Students bolt grippers and toy-brick tools to the turning end of a robot arm. That end piece is yours. Datum: centre of its outer face; depths run inward.

**Outward:** four M2.5 threads on a 30 mm circle, and nine holes for 4.8 mm construction-toy pins on an 8 mm grid about the centre. The pins need 7.8 of depth and a 6.2 collar recess, 0.8 deep, at both ends.

**Inward:** a servo's drive disc, 15 across, face at a depth of 14.9, with four M2 threads on an 11.3 mm circle and 2.5 counterbores. Round it, a bearing of 25 x 32 x 4 sits on the fixed barrel, at depths of 13.7 to 17.7. The barrel is 38 across and starts at 18.2.

Loads: 250 g of tool, 0.45 N m of drive torque, and now and then a 50 N shove. Tools are changed many times a term. We build 3,000 arms a year, with one each.

Nine pin holes, four threads and four drive screws share a 38 mm face. The disc's 11.3 mm circle helps: turned by 45°, its screws fall at (±4, ±4), midway between the pins.

PC-ABS is injection moulded with no slide. The cavity forms the face and the core the inside. Moulded threads would wear with so many tool changes, so brass inserts are melted into 3.44 mm holes, in bosses 7 mm across.

Four posts reach down to the drive disc. Shoulder screws run through them, with their heads seated 5.4 mm below the face, clear of any tool. Each shoulder carries 0.45 / (4 × 0.00565) = 20 N, very little for a slot 9.5 mm long.

A shove should load the bearing more than the servo. The skirt, about 2.4 mm thick, therefore holds the bearing's outer ring on four pads, 13 mm wide. They are milled to 31.94 mm after moulding, and only the pads need cutting. A notch in the skirt marks zero.

The model, in build123d:

```python
"""Tool flange."""

from math import acos, atan2, cos, degrees, hypot, radians, sin, tan
from build123d import *

DRIVEN, IDLE = 1, -1
SIDES = (DRIVEN, IDLE)
WALL = 2.5
RIB = 1.5
DRAFT, CORE_DRAFT, SEAT_DRAFT = 0.6, 1.1, 2  # outside, inside, and on the way in to a seat
LEAD_IN = 0.4
BOSS_D = 4.6
WELL_D = 4.1
PIN_D, PIN_PITCH, PIN_DEPTH, PIN_COLLAR_D, PIN_COLLAR = 4.8, 8, 7.8, 6.2, 0.8  # LEGO Technic pin holes
NOTCH_W, NOTCH_L, NOTCH_DEPTH = 2, 4, 0.5  # zero marks
SMALL = dict(back=7, front=16, width=12, height=24.7, corner=2, collar_d=6.5, spline_d=4.95, spline=2.8, centre_screw=2,
             horn_d=15, horn=5, hub_d=8, recess_d=6.4, recess=2.1, bolt=2, bolt_r=5.65, shoulder_d=2.5, seat=2.5, port=21)
SLOT_PLAY = 0.2
ROLL_BEARING = dict(bore=25, outer=32, width=4, inner_land=27.4, outer_land=29.8)  # 6705
PRESS, GRIP = 0.06, 2.8  # interference, and the length of a moulded land that has no draft
BARREL_R = 19
FLANGE_LENGTH, FLANGE_HORN, FLANGE_WELL = 17.7, 14.9, 5.4
SKIRT_R, FLANGE_LAND = 16.55, 13  # inside of the skirt, and the width of its four lands for the bearing
INSERT_R, INSERT_D, INSERT_KNURL_D, INSERT_LENGTH = 15, 3.5, 4, 4
ON_AXIS = [(0, 0)]
ADD = Mode.ADD
CUT = Mode.SUBTRACT
UPRIGHT = (Align.CENTER, Align.CENTER, Align.MIN)


def lean(height, draft=DRAFT):
    return abs(height) * tan(radians(draft))


def polar(r, angle, centre=(0, 0)):
    return (centre[0] + r * cos(radians(angle)), centre[1] + r * sin(radians(angle)))


def ring(r, count, start=45):
    return [polar(r, start + 360 * k / count) for k in range(count)]


def belt(circles):
    """The outline stretched round circles (x, y, r), given anticlockwise; r = 0 is a sharp corner."""
    pairs = list(zip(circles, circles[1:] + circles[:1]))
    normals = [degrees(atan2(b[1] - a[1], b[0] - a[0]) - acos((a[2] - b[2]) / hypot(b[0] - a[0], b[1] - a[1]))) for a, b in pairs]
    with BuildSketch() as sketch:
        with BuildLine():
            for (a, b), before, after in zip(pairs, normals[-1:] + normals, normals):
                if a[2]:
                    ThreePointArc(*[polar(a[2], before + (after - before) % 360 * k / 2, a) for k in range(3)])
                Line(polar(a[2], after, a), polar(b[2], after, b))
        make_face()
    return sketch.face()


def oblong(x0, x1, y0, y1, r=0, grow=0):
    corners = [(x0 + r, y0 + r), (x1 - r, y0 + r), (x1 - r, y1 - r), (x0 + r, y1 - r)]
    if r:
        return belt([(x, y, r + grow) for x, y in corners])
    return belt([(x + i * grow, y + j * grow, 0) for (x, y), (i, j) in zip(corners, ((-1, -1), (1, -1), (1, 1), (-1, 1)))])


def stack(outline, levels, mode=ADD, plane=Plane.XY):
    """A ruled body through outline(inset, ...) at each level (z, inset, ...)."""
    loft([plane.offset(z) * outline(*insets) for z, *insets in levels], ruled=True, mode=mode)


def block(x0, x1, y0, y1, tip, root, r=0, mode=ADD, plane=Plane.XY, draft=DRAFT):
    """A rib, pad or pocket that has its size at tip and grows by the draft toward root."""
    stack(lambda grow: oblong(x0, x1, y0, y1, r, grow), [(tip, 0), (root, lean(root - tip, draft))], mode, plane)


def pegs(spots, d, tip, root, mode=ADD, plane=Plane.XY, draft=DRAFT):
    """Round bosses or holes, d across at tip, that grow by the draft toward root."""
    with Locations(*[plane.location * Location((x, y, tip), (0 if root > tip else 180, 0, 0)) for x, y in spots]):
        if draft:
            Cone(d / 2, d / 2 + lean(root - tip, draft), abs(root - tip), align=UPRIGHT, mode=mode)
        else:
            Cylinder(d / 2, abs(root - tip), align=UPRIGHT, mode=mode)


def bores(spots, d, floor, mouth, plane=Plane.XY, lead_in=0, draft=0):
    """Holes from mouth to floor, with a lead-in chamfer at the mouth."""
    pegs(spots, d, floor, mouth, CUT, plane, draft)
    if lead_in:
        pegs(spots, d - 2 * lead_in, mouth + (2 if floor > mouth else -2) * lead_in, mouth, CUT, plane, 45)


def notch(plane, depth=NOTCH_DEPTH, length=NOTCH_L, width=NOTCH_W):
    """A zero mark: a round-ended groove that runs in from the edge at the plane's origin, along its -y."""
    stack(lambda grow: belt([(0, 2, width / 2 + 0.1 + grow), (0, width / 2 - length, width / 2 + grow)]), [(-depth, 0), (1, 0.1)], CUT,
          plane)


def pin_holes(spots, face, inward):
    """Holes for construction-toy pins, with a collar recess at each end."""
    for end in (face, face + inward * PIN_DEPTH):
        bores(spots, PIN_D, face + inward * PIN_DEPTH / 2, end, draft=CORE_DRAFT)
    bores(spots, PIN_COLLAR_D, face + inward * PIN_COLLAR, face)
    bores(spots, PIN_COLLAR_D, face + inward * (PIN_DEPTH - PIN_COLLAR), face + inward * PIN_DEPTH)


def shoulder_slots(width, spots, face, mouth, plane=Plane.XY):
    """Radial slots for the horn screws' shoulders: this wide at the horn's face, with a lead-in at the mouth."""
    r, wide = width / 2, width / 2 + lean(mouth - face)
    for x, y in spots:
        ends = [polar(way * SLOT_PLAY, degrees(atan2(y, x)), (x, y)) for way in SIDES]
        stack(lambda half: belt([(*end, half) for end in ends]), [(face, r), (mouth - 0.2, wide), (mouth, wide + 0.2)], CUT, plane)


FLANGE_PINS = [(i * PIN_PITCH, j * PIN_PITCH) for i in (-1, 0, 1) for j in (-1, 0, 1)]
FLANGE_INSERTS, FLANGE_SCREWS = ring(INSERT_R, 4, 0), ring(SMALL["bolt_r"], 4)
FLANGE_NOTCH = Plane(Rot(0, 0, 135) * Location(Plane((BARREL_R, 0, -FLANGE_LENGTH), (0, -1, 0), (1, 0, 0))))


def flange_lands():
    """Four pads down the inside of the skirt, which are bored for the bearing's outer ring."""
    with BuildPart() as lands:
        for turn in (0, 90):
            block(-BARREL_R, BARREL_R, -FLANGE_LAND / 2, FLANGE_LAND / 2, -FLANGE_LENGTH, 0, plane=Plane.XY.rotated((0, 0, turn)))
        bores(ON_AXIS, ROLL_BEARING["outer_land"] + 0.3, 0, -FLANGE_LENGTH, draft=DRAFT)
    return lands.part


reach = PIN_PITCH + PIN_COLLAR_D / 2 + 1
with BuildPart() as room:
    pegs(ON_AXIS, 2 * SKIRT_R, -WALL, -FLANGE_LENGTH)
    add(flange_lands(), mode=CUT)
    pegs(ON_AXIS, ROLL_BEARING["outer"] - PRESS, ROLL_BEARING["width"] - FLANGE_LENGTH, -FLANGE_LENGTH, draft=0)
    block(-reach, reach, -reach, reach, -PIN_DEPTH, 0, reach - PIN_PITCH, CUT)
    pegs(FLANGE_INSERTS, INSERT_KNURL_D + 2 * RIB, -PIN_DEPTH, 0, CUT)
    pegs(FLANGE_SCREWS, BOSS_D, -FLANGE_HORN, -PIN_DEPTH, CUT)
with BuildPart() as flange:
    pegs(ON_AXIS, 2 * (BARREL_R - lean(FLANGE_LENGTH)) + 0.2, 0, -FLANGE_LENGTH)
    fillet(flange.edges().sort_by(Axis.Z)[-1], 0.8)
    add(room.part, mode=CUT)
    pin_holes(FLANGE_PINS, 0, -1)
    bores(FLANGE_SCREWS, WELL_D + 0.1, -FLANGE_WELL, 0, draft=DRAFT)
    shoulder_slots(SMALL["shoulder_d"], FLANGE_SCREWS, -FLANGE_HORN, -FLANGE_WELL)
    pegs(ON_AXIS, ROLL_BEARING["outer"] - PRESS - 2 * LEAD_IN, 2 * LEAD_IN - FLANGE_LENGTH, -FLANGE_LENGTH, CUT, draft=45)  # lead-in
    bores(FLANGE_INSERTS, INSERT_D - PRESS, -INSERT_LENGTH, GRIP - INSERT_LENGTH)
    bores(FLANGE_INSERTS, INSERT_D - PRESS, GRIP - INSERT_LENGTH, 0, lead_in=0.25, draft=DRAFT)
    bores(FLANGE_INSERTS, INSERT_D - 0.8, -INSERT_LENGTH - 1.8, -INSERT_LENGTH, draft=SEAT_DRAFT)
    bores([polar(INSERT_R + 0.3, -108)], 2, -0.3, 0, draft=10)  # dimple in the face
    notch(FLANGE_NOTCH, length=3.2)

result = flange.part
```
